A small drinking cup for poultry is shut by a soft pad on a tilting arm, which presses up against a water seat. Design the pad. Heights are from the arm's top face.

- Arm: a 3 mm hole, 1.5 mm deep, opening into a 4.8 mm recess below. The pad must hold itself there, be fitted by hand and let no water through the hole.
- Seat: 3 mm bore, 4.2 mm outside, 5.1 mm up while the valve is open. Leave a gap of about 0.5 mm for the water.
- To shut, the arm rises 0.6 mm and tilts 6 degrees; the seat is cut to that angle, give or take a degree or two.
- Under a bird's foot the arm rises a further 0.6 mm and tilts 6 degrees more. The pad must yield and recover.
- A fixed skirt of 7.6 mm bore surrounds the pad from 2.5 mm up; water has to pass between them.
- Pressure 2 kPa, drinking water, 0 to 40 °C.
- 300,000 a year.

With only 2 kPa behind the water and little force from the arm, the sealing face has to be soft and lie flat. Silicone does that and suits drinking water in a food-contact grade.

The pad stands 4.6 mm high, which leaves the 0.5 mm gap. Its head is 5.6 mm across: the flat face inside its rounded edge is 4.6 mm and covers the 4.2 mm seat, and about 1 mm is left to the skirt for the water. Below the head, a neck 2.4 mm thick and 1.7 mm long lets it tip to the seat's angle and gives way when a bird pushes the arm on.

A 3.2 mm plug is squeezed in the 3 mm hole and seals it. The 4.2 mm barb below tapers to 2.2 mm, so it can be pushed through, and then opens behind the recess's shoulder.

It is compression moulded in a mould split along the axis. A separate plate forms the head, so no flash lies on the sealing face.

CAD program (CadQuery, mm):

```python
"""Valve pad. A soft head on a thin neck; collar and barb hold it in the arm, whose hole its plug seals.

The pad is drawn with z = 0 on the arm's top face. SEAT_Z and BOSS_Z, the seat and that face, are heights
from a datum higher up in the valve; only their difference, 5.1 mm, counts here.
"""

import cadquery as cq

SEAT_Z = -11.4
BOSS_Z = -16.5
PAD_D, PAD_LIFT, PAD_R = 5.6, 0.5, 0.5
COLLAR_H, NECK_D, NECK_H = 1.2, 2.4, 1.7  # the neck lets the head lie flat on the seat at whatever angle it arrives
PLUG_L = 1.5
PLUG_D, BARB_D, BARB_TIP_D, BARB_L = 3.2, 4.2, 2.2, 2  # the barb opens behind the recess's shoulder

pad = (
    cq.Workplane("XY")
    .circle(PAD_D / 2)
    .extrude(COLLAR_H)
    .faces(">Z")
    .workplane()
    .circle(NECK_D / 2)
    .extrude(NECK_H)
    .faces(">Z")
    .workplane()
    .circle(PAD_D / 2)
    .extrude(SEAT_Z - PAD_LIFT - BOSS_Z - COLLAR_H - NECK_H)
)
pad = pad.edges("%CIRCLE").edges(cq.selectors.RadiusNthSelector(0)).fillet(PAD_R)
pad = pad.edges(">Z").fillet(PAD_R)

plug = (
    cq.Workplane("XZ")
    .polyline(
        [
            (0, 0),
            (PLUG_D / 2, 0),
            (PLUG_D / 2, -PLUG_L),
            (BARB_D / 2, -PLUG_L),
            (BARB_TIP_D / 2, -PLUG_L - BARB_L),
            (0, -PLUG_L - BARB_L),
        ]
    )
    .close()
    .revolve(360, (0, 0, 0), (0, 1, 0))
)

result = pad.union(plug)
```
